Each rotor of our small drone needs a carrier that holds motor and rotor shaft at the right gear distance: 400,000 a year.

Heights are from the seam between the two body shells, positive toward the belly; positions are from the rotor axis, positive outboard.

- Motor: 8 mm can, 20 mm long, axis at -9.75, front face at height 4. It goes in with its 3.8 mm pinion fitted. It runs warm.
- Shaft bushes: 4 mm, flanges 5 x 0.5 mm, outer faces at 5.5 and -11.8.
- Gear wheel: 16.9 mm across, between 6.1 and 8.7, in a belly opening of 10.2 mm radius, drawn out inboard to 4.8 mm radius round the motor's axis.
- Shells: they clamp between heights 4 and 5 at two 1.4 mm screws (-14.5, 5.7 to either side). A post meets height 4 at +6.4. The belly's inner face is at 8.1.
- Two 0.8 mm leads arrive from inboard at height 2.

Lift is 0.52 N and torque 7.1 mN m at most. In a tilted landing the part must meet the ground before the wheel does; the landing gear's sole is at 43.7.

Gear distance is what matters here, so motor seat and bush seats belong in one moulding. PA6 is tough enough for landings and stands the motor's warmth, but it swells with damp. A plain tight bore would lose its grip.

So the motor tube is bored 8.4 mm, and three ribs stand in to 7.8 mm. They are 0.2 mm tight, and the thin tube flexes between them. The can stops on a 1 mm deck, whose 5.4 mm hole lets the pinion through. The bushes press into 3.9 mm seats from both ends of a 5.8 mm tube, and a web ties the two tubes together.

Two ears on the deck take the shell screws. Two lugs at 45 degrees reach the belly's inner face, so that the front is clamped too. A fork behind the motor guides the leads.

A 1 mm wall surrounds the wheel. From it a curved foot rises to height 26, wrapping 130 degrees on the outboard side. Three windows lighten it, and one slide forms them.

The part in CadQuery (millimetres):

```python
"""Motor mount."""

import math
import cadquery as cq

WALL, SKIN = 1, 0.9  # walls in general, and those of the two body shells
DRAFT = 1
POD_FACE = 9
MODULE = 0.3
PINION_TEETH = 10
WHEEL_TEETH = 55
MOTOR_U = -MODULE * (PINION_TEETH + WHEEL_TEETH) / 2
MOTOR_D = 8
MOTOR_WIRE = 0.8
DECK = 4  # the motor's front face, and the mount's deck from there
MOTOR_TUBE_END, MOTOR_TUBE_D, MOTOR_BORE_D, MOTOR_RIBS, BEARING_TUBE_END, BEARING_TUBE_D = -5, 10.2, 8.4, 3, -11.3, 5.8
BUSH_D = 4
BUSH_SEAT = 2.7
BUSH_GRIP = 0.1
MOTOR_GRIP = 0.2
WELL_R, WELL_BORE_R, WELL_BACK_R = 10.1, 9.05, 4.7  # the mount's gear well
MOUNT_LUG_R = 12.4
DECK_HOLE_D = 5.4
DECK_WINDOW_D, DECK_WINDOW_R, DECK_WINDOW_ANGLES = 5, 5.9, (50, 115, -115, -50)
FOOT_TOP, FOOT_BACK, FOOT_WINDOW_HALF = 26, 4.2, 6.6
FOOT_WINDOWS = [(9.4, 14.8), (16.5, 23)]
CLEAR_D = 1.6
POD_SCREWS = [(-14.5, 5.7), (-14.5, -5.7)]
FORK_REACH = 6.7


def post(at, d, z0, z1, draft=DRAFT):
    """A round of diameter d at z0, drawn to z1; it narrows on the way by the draft."""
    base = cq.Plane(origin=(at[0], at[1], z0), xDir=(0.8, 0.6, 0), normal=(0, 0, math.copysign(1, z1 - z0)))
    return cq.Workplane(base).circle(d / 2).extrude(abs(z1 - z0), taper=draft)


def panel(x0, x1, y0, y1, z0, z1, draft=DRAFT):
    """A rectangle at z0, drawn to z1; it narrows on the way by the draft."""
    return (
        cq.Workplane("XY", origin=((x0 + x1) / 2, (y0 + y1) / 2, z0))
        .rect(abs(x1 - x0), abs(y1 - y0))
        .extrude(z1 - z0, taper=draft)
    )


def slot(a, b, width, z0, z1):
    return (
        cq.Workplane("XY", origin=((a[0] + b[0]) / 2, (a[1] + b[1]) / 2, z0))
        .slot2D(math.dist(a, b) + width, width, math.degrees(math.atan2(b[1] - a[1], b[0] - a[0])))
        .extrude(z1 - z0)
    )


def pear(u0, r0, u1, r1, z):
    """Two circles on the x axis, u0 behind u1, and the tangents between them."""
    s = (r0 - r1) / (u1 - u0)
    c = math.sqrt(1 - s * s)
    a, b = (u0 + r0 * s, r0 * c), (u1 + r1 * s, r1 * c)
    return (
        cq.Workplane("XY", origin=(0, 0, z))
        .moveTo(*a)
        .threePointArc((u0 - r0, 0), (a[0], -a[1]))
        .lineTo(b[0], -b[1])
        .threePointArc((u1 + r1, 0), b)
        .close()
        .val()
    )


def well(back_r, front_r, z0, z1, draft):
    """The pear around motor and wheel at z0, drawn to z1; it narrows on the way by the draft."""
    inset = (z1 - z0) * math.tan(math.radians(draft))
    outlines = [
        pear(MOTOR_U, back_r, 0, front_r, z0),
        pear(MOTOR_U, back_r - inset, 0, front_r - inset, z1),
    ]
    return cq.Workplane(obj=cq.Solid.makeLoft(outlines, True))


def foot_windows(start, length):
    """The three windows of the cage foot, drawn outward from x = start."""

    def window(y0, y1, z0, z1, r):
        return (
            cq.Workplane("YZ", origin=(start, (y0 + y1) / 2, (z0 + z1) / 2))
            .rect(abs(y1 - y0), z1 - z0)
            .extrude(length)
            .edges("|X")
            .fillet(r)
        )

    (low, rung), (upper, top) = FOOT_WINDOWS
    return [
        window(-FOOT_WINDOW_HALF, FOOT_WINDOW_HALF, upper, top, 1.4),
        *(window(way * 0.6, way * FOOT_WINDOW_HALF, low, rung, 1) for way in (1, -1)),
    ]


def motor_rib():
    """One of the three ribs that grip the can. The thin tube bends between them, and so keeps its grip when the nylon is warm or damp."""
    r, root = (MOTOR_D - MOTOR_GRIP) / 2, MOTOR_BORE_D / 2 + 0.2
    return (
        cq.Workplane("XZ")
        .polyline([(r, DECK), (r, MOTOR_TUBE_END + 1.2), (root, MOTOR_TUBE_END), (root, DECK)])
        .close()
        .extrude(0.5, both=True)
        .intersect(panel(0, 10, -0.4, 0.4, DECK, MOTOR_TUBE_END))
    )


def turned(profile):
    return cq.Workplane("XZ").polyline(profile).close().revolve(360, (0, 0, 0), (0, 1, 0))


def make_motor_mount():
    """Motor tube, bearing tube, gear well and cage foot in one moulding; the shells clamp its ears and lugs."""
    motor, seat = (MOTOR_U, 0), (BUSH_D - BUSH_GRIP) / 2
    foot = (
        cq.Workplane("XZ")
        .polyline([(FOOT_BACK - 0.3, POD_FACE - 1), (12, POD_FACE - 1), (12, FOOT_TOP), (FOOT_BACK + 0.2, FOOT_TOP)])
        .close()
        .extrude(12, both=True)
        .faces(">Z")
        .edges("<X")
        .fillet(2.8)
        .intersect(post((0, 0), 2 * WELL_R - 0.14, 0, 30, 0))
    )
    mount = (
        well(WELL_BACK_R, WELL_R, DECK, POD_FACE, 0.6)
        .union(foot)
        .cut(well(WELL_BACK_R - 1.1, WELL_BORE_R, DECK + WALL, FOOT_TOP + 1, -0.7))
    )
    for window in foot_windows(FOOT_BACK, 8):
        mount = mount.cut(window)

    # Tubes, web, ears, lugs, windows and the fork for the leads
    mount = (
        mount.union(post(motor, MOTOR_TUBE_D, DECK + WALL, MOTOR_TUBE_END, 0.6))
        .union(post((0, 0), BEARING_TUBE_D, DECK, BEARING_TUBE_END, 0.6))
        .union(panel(MOTOR_U + 3, -2, -0.5, 0.5, DECK, MOTOR_TUBE_END + 1, 0.6))
    )
    for at in POD_SCREWS:
        mount = mount.union(slot(motor, at, 4, DECK, DECK + WALL))
    lug = panel(WELL_R - 0.6, MOUNT_LUG_R, -0.55, 0.55, DECK, POD_FACE - SKIN)
    for angle in (45, -45):
        mount = mount.union(lug.rotate((0, 0, 0), (0, 0, 1), angle))
    for way in (1, -1):
        mount = mount.union(
            panel(MOTOR_U - FORK_REACH, MOTOR_U - 4, way * MOTOR_WIRE, way * (MOTOR_WIRE + 0.9), DECK + WALL, MOTOR_TUBE_END, 0.6)
        )
    deck_window = post((DECK_WINDOW_R, 0), DECK_WINDOW_D, DECK - 1, DECK + 2, 0)
    for angle in DECK_WINDOW_ANGLES:
        mount = mount.cut(deck_window.rotate((0, 0, 0), (0, 0, 1), angle))
    for at in POD_SCREWS:
        mount = mount.cut(post(at, CLEAR_D, DECK - 1, DECK + 2, 0))

    # Seats of motor and bushes, with their lead-ins; the motor stops on the deck
    mount = (
        mount.cut(post(motor, MOTOR_BORE_D, MOTOR_TUBE_END, DECK, 0.6))
        .cut(post(motor, DECK_HOLE_D, DECK - 1, DECK + 2, 0))
        .cut(turned([
            (0, BEARING_TUBE_END),
            (seat + 0.15, BEARING_TUBE_END),
            (seat, BEARING_TUBE_END + 0.3),
            (seat, BEARING_TUBE_END + BUSH_SEAT),
            (seat - 0.12, DECK + WALL - BUSH_SEAT),
            (seat, DECK + WALL - BUSH_SEAT),
            (seat, DECK + WALL - 0.3),
            (seat + 0.15, DECK + WALL),
            (0, DECK + WALL),
        ]))
    )
    rib = motor_rib()
    for i in range(MOTOR_RIBS):
        mount = mount.union(rib.rotate((0, 0, 0), (0, 0, 1), i * 360 / MOTOR_RIBS).translate((MOTOR_U, 0, 0)))
    return mount


result = make_motor_mount()
```
